- Moves a surface grinder's saddle to and fro when the operator turns the front handwheel.
- Distances run back from the outer face of the front bearing.
- Bearings: two 6003 (17 x 35 x 10), with their outermost faces at 0 and 103. A loose sleeve of bore 18 keeps their inner rings apart.
- Handwheel: hub 39 long in front of the bearings, bore 14, key 5 x 5 x 20, held by an M10 nut and washer. The nut should also clamp the inner rings.
- Feed nut: bronze, 50 long, threaded to suit. It works between 197 and 444. Nothing supports the screw behind it.
- The dial has 200 divisions, and each must mean 0.02 mm. Clockwise must send the saddle away from the operator.
- Axial force up to 500 N. The saddle must stay put when the handle is let go. 300 a year.

200 divisions of 0.02 make 4 mm a turn. A right-hand thread would pull the saddle toward the operator on a clockwise turn, so this one is left-hand: Tr20 x 4. Its lead angle is 4 degrees; at friction 0.1 the thread holds up to 5.7, so the saddle can't drive it back.

The thread runs from 117 to 450, a few millimetres past the nut's last position. A neck of 15, below the thread's root, lets the tool run out in front.

Next comes a collar of 22. It touches only the rear bearing's inner ring, and the M10 nut clamps hub, rings and sleeve against it. The two 17 mm journals have a waist of 16.6 between them, so bearing and sleeve slide on easily. The hub's seat has a 20 mm keyseat, and the M10 thread an undercut.

All of it is round about one axis, so it is turned from C45 bar, and only the keyseat is milled.

CAD program (CadQuery, mm):

```python
"""Cross screw. z = 0 is the outer face of the front bearing, and z points to the operator: distances back are negative."""

import cadquery as cq

PITCH = {3: 0.5, 4: 0.7, 5: 0.8, 6: 1, 8: 1.25, 10: 1.5, 12: 1.75, 16: 2}
SLIP = 0.02
FEED_D = 20
CROSS_BRACKET_L = 97
PILOT_L = 6
CROSS_SCREW_L = 450
JOURNAL_D = 17
BEARING_W = 10
COLLAR_D = 22
WAIST = 0.4
HUB_BORE = 14
HUB_L = 39
KEY_Z, KEY_L = 24, 20


def turned(profile):
    """Revolves (diameter, z) about Z."""
    points = [(d / 2, z) for d, z in profile]
    return cq.Workplane("XZ").polyline(points).close().revolve(360, (0, 0), (0, 1))


def relief(d, z, toward, pitch=None):
    """The profile of a thread's undercut: from its shoulder at z, for two pitches toward +z or -z."""
    pitch = pitch or PITCH[d]
    root = round(d - 1.5 * pitch, 1)
    return [(root, z), (root, z + 2 * toward * pitch), (d, z + 2 * toward * pitch)]


KEYS = {12: (4, 4, 2.5, 1.8), 14: (5, 5, 3, 2.3), 24: (8, 7, 4, 3.3)}  # DIN 6885 by shaft: width, height, depth in shaft and hub
KEY_ROOT = 0.5


def key_body(d, length):
    """Lies on the +x side of a shaft along z."""
    width, height, depth, _ = KEYS[d]
    return (
        cq.Workplane("YZ", origin=(d / 2 - depth, 0, 0))
        .slot2D(length, width, 90)
        .extrude(height)
        .faces("<X")
        .edges()
        .fillet(KEY_ROOT)
    )


def wheel_end(span, under=WAIST):
    """A handwheel's shaft from its collar outward: two journals with a waist between them, the hub's seat, and M10."""
    seat, waist, end = HUB_BORE - SLIP, JOURNAL_D - under, HUB_L + 12
    return [
        (COLLAR_D, -span),
        (JOURNAL_D, -span),
        (JOURNAL_D, BEARING_W + 1 - span),
        (waist, BEARING_W + 2 - span),
        (waist, -BEARING_W - 2),
        (JOURNAL_D, -BEARING_W - 1),
        (JOURNAL_D, -1),
        (JOURNAL_D - 1, -0.5),
        (seat, -0.5),
        (seat, HUB_L - 1.5),
        (seat - 1, HUB_L - 1),
        *relief(10, HUB_L - 1, 1),
        (10, end - 1),
        (8, end),
        (0, end),
    ]


CROSS_SPAN = CROSS_BRACKET_L + PILOT_L
CROSS_THREAD, CROSS_ROOT, CROSS_COLLAR = (-CROSS_SCREW_L, -CROSS_SPAN - 14), 15, -CROSS_SPAN - 6

end, start = CROSS_THREAD
screw = turned([
    (0, end),
    (CROSS_ROOT, end),
    (FEED_D, end + 2.5),
    (FEED_D, start),
    (CROSS_ROOT, start),
    (CROSS_ROOT, CROSS_COLLAR),
    (COLLAR_D, CROSS_COLLAR),
    *wheel_end(CROSS_SPAN),
])
screw = screw.cut(key_body(HUB_BORE, KEY_L).translate((0, 0, KEY_Z)))

result = screw
```
